Needed: a carrier for a small blower (0.21 kg) and a pump (0.11 kg) in the fog unit of a disinfection robot.

- Datum: midway between two upright posts, on their outer faces; x across, z up.
- The posts are 20 mm square, centred at x = ±80, with M4 threads at z = ±28.
- Both units hang on the inner side, toward the robot's axis. They have M4 threads at (-33, -14) and (-33, 18) for the blower, and (36, -6) and (36, 26) for the pump.
- The robot's shell lies outside, with an inner radius of 197 mm about an axis 170 mm behind the datum face. Screw heads of 2.2 mm must clear it too. Beside the post at x = +80 a strip is bonded inside the shell, 30 mm wide, 4 mm thick and taller than the plate. Its flat inner face is 192.4 mm from the axis, centred on and square to a line from the axis that is turned 31.2° from the datum toward +x.
- Jolts of 3 g; damp air with traces of peroxide.
- 300 a year.

At 3 g the two units pull with 0.32 x 9.81 x 3 = 9.4 N, so strength hardly matters; the shell does. At the posts there is little room outside, which rules out stiffening flanges on that side. A flat plate does the job.

It is 2 mm aluminium, 170 x 80 mm with 5 mm corners, laser cut and tumbled. Its corners come to 192 mm from the axis, 5 mm inside the shell. The strip beside the post at x = +80 is nearer, and sets the width: a plate of 174 mm would stay only 0.2 mm off it, less than a plastic shell's scatter, while 170 mm leaves 1.9 mm. With all 9.4 N in the middle of the 160 mm span, the stress is 376 / 53 = 7 MPa.

The width ends 5 mm inside the posts' outer edges, so nothing sticks out beside them. The height leaves 12 mm of plate beyond the post screws. Eight holes of 4.5 mm take all the M4 screws, with enough play to line up both posts. Bare aluminium needs no paint here, out of sight.

CAD program (build123d, mm):

```python
"""Blower plate, drawn flat: x runs to the right as seen from outside the robot, y is up (the brief's z), and z points outward from the posts' outer faces.

The heights 700, 702 and 710 count from the floor; the plate's middle is at 700.
"""

from build123d import *

STEEL_T = 2
POST_X = 80
BLOWER_PLATE, BLOWER_PLATE_Z, BLOWER_AT, PUMP_AT = (170, 80), 700, (-33, 702), (36, 710)  # its width keeps clear of the strip inside the shell
CUT = Mode.SUBTRACT


def corners(x, y, y0=0):
    return [(i * x, y0 + j * y) for i in (1, -1) for j in (-1, 1)]


BLOWER_PLATE_BOLTS, UNIT_BOLTS = corners(POST_X, 28, BLOWER_PLATE_Z), [(0, -16), (0, 16)]


def disc(d, at=(0, 0)):
    return Pos(*at) * Face(Wire.make_circle(d / 2))


def panel(w, h, r):
    with BuildSketch() as sketch:
        RectangleRounded(w, h, r)
    return sketch.sketch


def pad(sketch, z0, z1, mode=Mode.ADD, plane=Plane.XY):
    extrude(plane.offset(z0) * sketch, z1 - z0, dir=plane.z_dir, mode=mode)


def pierce(d, points, z0, z1, plane=Plane.XY):
    extrude([plane.offset(z0) * disc(d, p) for p in points], z1 - z0, dir=plane.z_dir, mode=CUT)


with BuildPart() as part:
    pad(panel(*BLOWER_PLATE, 5), 0, STEEL_T)
    bolts = BLOWER_PLATE_BOLTS + [(x, z + v) for x, z in (BLOWER_AT, PUMP_AT) for _, v in UNIT_BOLTS]
    pierce(4.5, [(x, z - BLOWER_PLATE_Z) for x, z in bolts], 0, STEEL_T)

result = part.part
```
